- Level part of the arm with which a crane's hoist pulls its hanging supply cables along the girder.
- Datum: outer face of the hoist's side plate. A 10 mm foot plate, 96 × 130, is bolted there; the beam starts at its outside.
- Far end: the side of an upright mast, 40 mm square, whose near face is 448 from the datum.
- Load: the mast's finger, 705 above the beam's axis, drags the cable carriers along the girder with an estimated 30 N, still to be tested. This twists the beam by 30 × 0.705 = 21 N m, in both directions.
- Room: a cabinet's air inlet lies 74 to one side of the axis and must stay open.
- Foot plate and mast cover both end faces. Dusty, dry hall.
- 300 a year.

The pull is small, but it acts 705 mm above the beam and twists it. A closed section is what counts. In square tube 40 × 3 the finger moves by about 0.5 mm from this twist; in an angle 40 × 40 × 3 it would swing by more than 100 mm and the carriers would jerk.

The tube is as wide as the mast, so its walls meet the mast's side walls, and it stays 54 mm clear of the air inlet. It is S235, sawn square to 438 mm, the distance between foot plate and mast.

Since paint can't reach the inside, the welded arm is hot-dip galvanised. Foot and mast close both ends, and trapped air or moisture could burst the tube in the zinc bath. A Ø14 hole, 20 mm from each end, lets air out and zinc in and out. With one hole at each end, galvanisers ask for that size in 40 mm square tube; Ø10 would have only half the area. The hole by the foot plate is in the underside and the one by the mast in the top, and the arm is dipped on a slant with its mast end high. With both holes in the underside, that end would stay full of air.

The part in build123d (millimetres):

```python
"""Tow beam. It runs along z from the foot plate's outside, 10 from the datum; y points up."""

from build123d import *

TUBE_WALL = 3
SIDE_X = 282
SIDE_T = 30
SIDE_OUT_X = SIDE_X + SIDE_T
TOW = 40
TOW_X = -780
TOW_FOOT = (96, 130, 10)
TOW_BEAM_L = -TOW_X - TOW / 2 - SIDE_OUT_X - TOW_FOOT[2]
WAYS = {"+x": ((1, 0, 0), (0, 1, 0)), "-x": ((-1, 0, 0), (0, -1, 0)), "+y": ((0, 1, 0), (-1, 0, 0)),
        "-y": ((0, -1, 0), (1, 0, 0)), "+z": ((0, 0, 1), (1, 0, 0)), "-z": ((0, 0, -1), (1, 0, 0))}
CUT = Mode.SUBTRACT


def at(x=0, y=0, z=0, way="+z", turn=0):
    """A place whose own z points that way; for ways along x and y, its own y points to +z."""
    z_dir, x_dir = WAYS[way]
    return Location(Plane((x, y, z), x_dir, z_dir)) * Rot(0, 0, turn)


def square_tube(size, wall, radius, plane=Plane.XY):
    with BuildSketch(plane) as sketch:
        RectangleRounded(size, size, radius)
        RectangleRounded(size - 2 * wall, size - 2 * wall, radius - wall, mode=CUT)
    return sketch.sketch


def drill(d, depth, *places):
    """Holes from the places, against their z. Tapped holes have the thread's major diameter."""
    with Locations(*places):
        Cylinder(d / 2, depth, align=(Align.CENTER, Align.CENTER, Align.MAX), mode=CUT)


def tow_beam_vents():
    """For galvanising: in the underside by the foot plate, in the top by the mast."""
    return [at(0, -TOW / 2, 20, "-y"), at(0, TOW / 2, TOW_BEAM_L - 20, "+y")]


with BuildPart() as part:
    extrude(square_tube(TOW, TUBE_WALL, 2 * TUBE_WALL), TOW_BEAM_L)
    drill(14, TUBE_WALL, *tow_beam_vents())

result = part.part
```
